- Clear cover for a small character display in a sprayer's control box.
- The box's front is thin aluminium sheet with a 46 x 24 mm opening.
- The cover sits behind that opening and must keep rain out.
- The display, 58 x 34 mm over its frame, is fixed to the cover's back.
- Sun, rain and wiping with wet gloves; 25 a year.

The window is glued to the inside of the front, so the glue line is also the seal. I give it 7 mm of lap all round the opening, which makes it 60 x 38 mm. That also covers the display's 58 x 34 mm frame, so the display can be glued straight to its back.

Clear acrylic sheet, 2 mm thick, stands up to sunlight and bridges a 24 mm opening stiffly enough for wiping. It scratches more easily than glass, but it stands knocks better.

The outline is cut from flat sheet. The corners have a 3 mm radius, so that no sharp point starts a crack. There are no holes or steps, because screws would need their own seals.

The model, in OpenSCAD:

```openscad
// Display window.

$fn = 96;

WINDOW_T = 2;
DISPLAY = [46, 24];

module centred(width, height, r) {
    offset(r) square([width - 2 * r, height - 2 * r], center = true);
}

module display_window() {
    linear_extrude(WINDOW_T) centred(DISPLAY[0] + 14, DISPLAY[1] + 14, 3);
}

display_window();
```
